Please design the stand of a desktop robot arm, used indoors, 100 a year. The bench is z = 0 and the arm's axis is the centre.

- Bench: six M6 socket screws on Ø90, first at 30°.
- Top, z = 70: a Ø70 motor plate, four M3 screws on Ø62 at 0°, 90°, 180° and 270°, centred by a Ø55.7 spigot. An index groove in the column's side at 60°, 1 wide, 0.5 deep and 5 long, marks the middle of the arm's turn.
- Below it: a motor 42.3 square, its corners cut to reach 26.9 from the axis, and 48 long, then a board whose corners reach 28.04 from the axis, with sockets down to z = 10.9.
- At 270°: motor wires loop out to radius 40.5; their plugs need z = 12 to 36.
- At 0°: two bus plugs, 17 wide together, around z = 14, drawn outward.
- At 60°: a supply socket 15.9 × 4.4 × 17 with ears 21 × 1.4 that start 9 behind its mouth, centred at z = 3, mouth at radius 61, its wires running in under the board and up into a bus plug, out to radius 35; and a Ø4 cable to be tied at z = 56.

A blocked arm tips the stand with 13.9 N m and twists it with 11.5.

The stand has to hold a motor upright, let its wires out and resist tipping. I print it in PLA, flange on the bed, as a Ø70 column on a Ø110 × 10 flange. Tipping puts 2 × 13.9 / (6 × 0.045) = 103 N on the worst bolt, which is little for that flange. The bolt heads clear the blend at the column's foot by 2 mm.

The board's corners would rub in a plain Ø56 bore, so it has corner reliefs, with about 2 mm to spare. The plate's screws go into brass inserts in four bosses at the top.

The window for the motor wires is 20 wide, from z = 10 to 38. The bus plugs leave through one 22 × 17. The supply socket lies in a tunnel open at the bottom, with a groove for its ears; the bench closes it, so nothing has to be threaded in. A small bridge on the column takes the cable tie. It stands out 4.8 mm with a flat underside, so it is printed with support.

The model, in CadQuery:

```python
"""Base."""

import math
import cadquery as cq

BARREL_D = 70  # every column, cup and barrel
LEAD_IN = 0.4
SLIP, SNUG = 0.3, 0.05  # play across the supply socket and its ears, and at each face of the ears; set by a test print
TICK = (1, 0.5, 5)  # index grooves, in line when a joint stands at the middle of its travel: width, depth, length
INSERT_D = 4
INSERT_L = 5
INSERT_BOSS_D = 8
ARM_MOTOR_L = 48  # base and elbow
RIM_PCD = 62
BORE_D, RELIEF_SIDE, RELIEF_CORNER = 56, 50.5, 8
WINDOW_W, LOOP_WINDOW = 20, (-16, 12)  # the motor lead's window, from the motor's back
BUS_PLUG = (7.4, 11, 5.4, 6)
BUS_APART = 9.5
BUS_D = 4
BRIDGE_T, TIE_SLOT, SADDLE_L = 3, (1.8, 3.6), 9  # a tie goes round the cable and a printed bridge as wide as it
SADDLE_H = TIE_SLOT[0] + BRIDGE_T
FOOT_PLATE_D, FOOT_PLATE_T, FOOT_EDGE_R, FOOT_BLEND_R, BASE_H = 110, 10, 3, 3, 70
BOLTS = 6
BOLT_PCD = 90
BOLT_HOLE = 6.6
BOLT_START = 30
INLET_ANGLE, INLET_R, INLET_Z = 60, 61, 3  # the supply socket lies in the flange's rim, its latch outside
INLET_BODY = (15.9, 4.4, 17)
INLET_EARS, INLET_EARS_BACK = (21, 1.4), 9  # width and thickness, and how far behind the mouth; they lie in a groove
BUS_WINDOW, BASE_TIE_Z = (22, 17), 56  # window of the bus plugs, and the tie of the cable that rises from it
FIXED_TICK = [60, 270, 270, 0, 270, 270]  # where each joint's index groove lies, round its plate
ON_FLOOR = (True, True, False)
R = BARREL_D / 2


def polar(radius, angle):
    return radius * math.cos(math.radians(angle)), radius * math.sin(math.radians(angle))


RIM_AT = [polar(RIM_PCD / 2, 90 * k) for k in range(4)]


def turned(*outline):
    """A body of revolution about z, from (radius, height) corners."""
    return cq.Workplane("XZ").polyline(outline).close().revolve(360, (0, 0), (0, 1))


def blind_hole(d, depth):
    """A hole down from z = 0, with a lead-in."""
    return turned((0, 0), (0, -depth), (d / 2, -depth), (d / 2, -0.3), (d / 2 + 0.3, 0))


def tick(angle, sense=1):
    """An index groove in a barrel's side, up or down from z = 0."""
    width, depth, length = TICK
    groove = cq.Workplane("XY").box(2 * depth, width, length)
    return groove.translate((R, 0, sense * length / 2)).rotate((0, 0, 0), (0, 0, 1), angle)


def motor_room(depth, motor_l):
    """Behind a motor plate: the bore with reliefs for the board's corners, four insert holes in bosses, and the window of the motor lead."""
    room = (
        cq.Workplane("XY")
        .rect(RELIEF_SIDE, RELIEF_SIDE)
        .extrude(-depth)
        .edges("|Z")
        .chamfer(RELIEF_CORNER)
        .union(cq.Workplane("XY").circle(BORE_D / 2).extrude(-depth))
        .union(turned((0, 0), (0, -2 * LEAD_IN), (BORE_D / 2 - LEAD_IN, -2 * LEAD_IN), (BORE_D / 2 + LEAD_IN, 0)))
    )
    boss = turned((0, 0), (0, -INSERT_L - 4), (INSERT_D / 2, -INSERT_L - 4), (INSERT_BOSS_D / 2, -INSERT_L - 1.5), (INSERT_BOSS_D / 2, 0))
    hole = blind_hole(INSERT_D, INSERT_L + 1.5)
    for x, y in RIM_AT:
        room = room.cut(boss.translate((x, y, 0))).union(hole.translate((x, y, 0)))
    window = cq.Workplane("XY").box(WINDOW_W, R, LOOP_WINDOW[1] - LOOP_WINDOW[0])
    return room.union(window.translate((0, -R, -motor_l - sum(LOOP_WINDOW) / 2)))


def saddle():  # on a wall at x = 0, for a cable along z
    block = cq.Workplane("XY").box(SADDLE_H + 1, BUS_D, SADDLE_L, centered=(False, True, True)).translate((-1, 0, 0))
    return block.cut(cq.Workplane("XY").box(TIE_SLOT[0], BUS_D, TIE_SLOT[1], centered=(False, True, True)))


base = (
    cq.Workplane("XZ")
    .moveTo(0, 0)
    .lineTo(FOOT_PLATE_D / 2 - LEAD_IN, 0)
    .lineTo(FOOT_PLATE_D / 2, LEAD_IN)
    .lineTo(FOOT_PLATE_D / 2, FOOT_PLATE_T - FOOT_EDGE_R)
    .tangentArcPoint((FOOT_PLATE_D / 2 - FOOT_EDGE_R, FOOT_PLATE_T), relative=False)
    .lineTo(R + FOOT_BLEND_R, FOOT_PLATE_T)
    .tangentArcPoint((R, FOOT_PLATE_T + FOOT_BLEND_R), relative=False)
    .lineTo(R, BASE_H)
    .lineTo(0, BASE_H)
    .close()
    .revolve(360, (0, 0), (0, 1))
)

# tunnel of the supply socket and its wires, and the groove of its ears, which the bench closes
roof = INLET_Z + INLET_BODY[1] / 2
ears_t = INLET_EARS[1] + 2 * SNUG
tunnel = cq.Workplane("XY").box(INLET_R, INLET_BODY[0] + SLIP, roof, centered=(False, True, False))
ears = (
    cq.Workplane("XY")
    .box(ears_t, INLET_EARS[0] + SLIP, roof, centered=(False, True, False))
    .translate((INLET_R + SNUG - INLET_EARS_BACK - ears_t, 0, 0))
)
base = base.cut(tunnel.union(ears).rotate((0, 0, 0), (0, 0, 1), INLET_ANGLE))

base = base.cut(motor_room(BASE_H, ARM_MOTOR_L).translate((0, 0, BASE_H)))
base = base.cut(tick(FIXED_TICK[0], -1).translate((0, 0, BASE_H)))

# the window runs out through the blend
base = base.cut(
    cq.Workplane("XY", origin=(0, -R, FOOT_PLATE_T)).box(WINDOW_W, 4 * FOOT_BLEND_R + R / 2, FOOT_BLEND_R, centered=ON_FLOOR)
)

# window of the bus plugs, and the way of the supply's wires under the board
base = base.cut(cq.Workplane("XY", origin=(R, 0, FOOT_PLATE_T)).box(R, *BUS_WINDOW, centered=ON_FLOOR))
base = base.cut(cq.Workplane("XY").box(R, BUS_APART + BUS_PLUG[0], FOOT_PLATE_T, centered=(False, True, False)))

base = base.union(saddle().translate((R, 0, BASE_TIE_Z)).rotate((0, 0, 0), (0, 0, 1), INLET_ANGLE))

base = base.cut(
    cq.Workplane("XY")
    .polarArray(BOLT_PCD / 2, BOLT_START, 360, BOLTS)
    .circle(BOLT_HOLE / 2)
    .extrude(FOOT_PLATE_T)
)

result = base
```
